- Holds a ball spline nut in the lower end of a telescopic drive tube. Datum: the sleeve's lower face.
- Tube: carbon fibre, 45 mm outside, 41 mm bore.
- Nut: 31 mm across, 50 mm long, flush with the datum. A key 3.5 mm wide and 17.5 mm long stands 1.5 mm out of it at half length; its oil hole lies opposite the key.
- An M6 grease nipple must reach that hole from outside the tube.
- A cover ring closes the lower end with four M3 screws on 36 mm.
- A foam buffer ring, 41 × 20 mm, rests on the upper end.
- The 16 mm shaft slides through.
- Torque: 20 N m, reversing. The drive gives 16 N m, and the universal joint above the tube, at up to 36 degrees, raises it to 16 / cos 36°. The nut must come out for service.
- Splash water; 200 a year.

Between the 31 mm nut and the 41 mm tube there is a ring just under 5 mm thick, and everything has to fit in it. I turn it from 6061-T6 and bond it into the tube, since screws through carbon would carry the torque on small spots. Over 50 mm of length, 20 N m puts only 0.15 MPa on the glue.

A 2 mm flange, 45 mm across, sets the tube's end. At the top a 2 mm lip narrows the bore to 27 mm and stops the nut; the cover ring holds it from below, so it comes out without touching the glue.

The keyway runs the full length, so the keyed nut slides straight in. The key presses on 14 × 1.5 mm of wall with about 1.23 kN, or 59 MPa.

The M6 hole sits at 25 mm, opposite the keyway. The M3 threads are 8 mm deep and keep clear of both.

The model, in CadQuery:

```python
"""Nut sleeve. The nut goes in from below, its key at +x and its oil hole under the nipple at -x."""

import math
import cadquery as cq


class Thread:
    def __init__(self, d, pitch, core, clear):
        self.d, self.pitch, self.core, self.clear = d, pitch, core, clear


EDGE = 0.5  # lead-in chamfers
BOND = 0.25
M3 = Thread(3, 0.5, 2.5, 3.4)
M6 = Thread(6, 1, 5, 6.6)
RUN_OUT = 2  # pitches drilled past a blind thread
TUBE_D = 45
TUBE_BORE = 41
NUT_D = 31
NUT_L = 50
KEY_W = 3.5
KEY_SUNK = 2
KEY_PLAY = 0.2
SLEEVE_LIP, SLEEVE_MOUTH, SLEEVE_FLANGE_T = 2, 27, 2
RING_PCD = 36
RING_TAPPED = 8
SLEEVE_L, KEYWAY_TO = NUT_L + SLEEVE_LIP, NUT_D / 2 - KEY_SUNK + KEY_W + KEY_PLAY


def polar(r, angle):
    return r * math.cos(math.radians(angle)), r * math.sin(math.radians(angle))


def circle_of(d, count, start=0):
    return [polar(d / 2, start + 360 * k / count) for k in range(count)]


RING_SCREWS = circle_of(RING_PCD, 4, 45)


def turned(points):
    """A solid of revolution about Z, from its (radius, height) points."""
    return cq.Workplane("XZ").polyline(points).close().revolve(360, (0, 0, 0), (0, 1, 0))


def point_of(d, angle=140):
    return d / 2 / math.tan(math.radians(angle / 2))


def tapped_holes(spots, thread, depth):
    """Blind tapped holes, with the drill's run-out."""
    r, core, drilled = thread.d / 2, thread.core / 2, depth + RUN_OUT * thread.pitch
    hole = turned([(0, 0), (r, 0), (r, depth), (core, depth), (core, drilled), (0, drilled + point_of(thread.core))]).val()
    return cq.Workplane("XY").pushPoints(spots).eachpoint(lambda loc: hole.moved(loc))


def sleeve_outside():
    """From the top down."""
    r = (TUBE_BORE - BOND) / 2
    return [(r - EDGE, SLEEVE_L), (r, SLEEVE_L - 1), (r, SLEEVE_FLANGE_T), (TUBE_D / 2, SLEEVE_FLANGE_T), (TUBE_D / 2, 0)]


def sleeve_inside():
    """From the lower mouth up."""
    r = NUT_D / 2
    return [(r + EDGE, 0), (r, EDGE), (r, NUT_L), (SLEEVE_MOUTH / 2, NUT_L), (SLEEVE_MOUTH / 2, SLEEVE_L)]


keyway = cq.Workplane("XY").box(KEYWAY_TO, KEY_W, SLEEVE_L, centered=(False, True, False))
oil_hole = cq.Workplane("YZ", origin=(-TUBE_D / 2, 0, NUT_L / 2)).circle(M6.d / 2).extrude(TUBE_D / 2)

result = (
    turned([*sleeve_outside(), *sleeve_inside()])
    .cut(keyway)
    .cut(oil_hole)
    .cut(tapped_holes(RING_SCREWS, M3, RING_TAPPED))
)
```
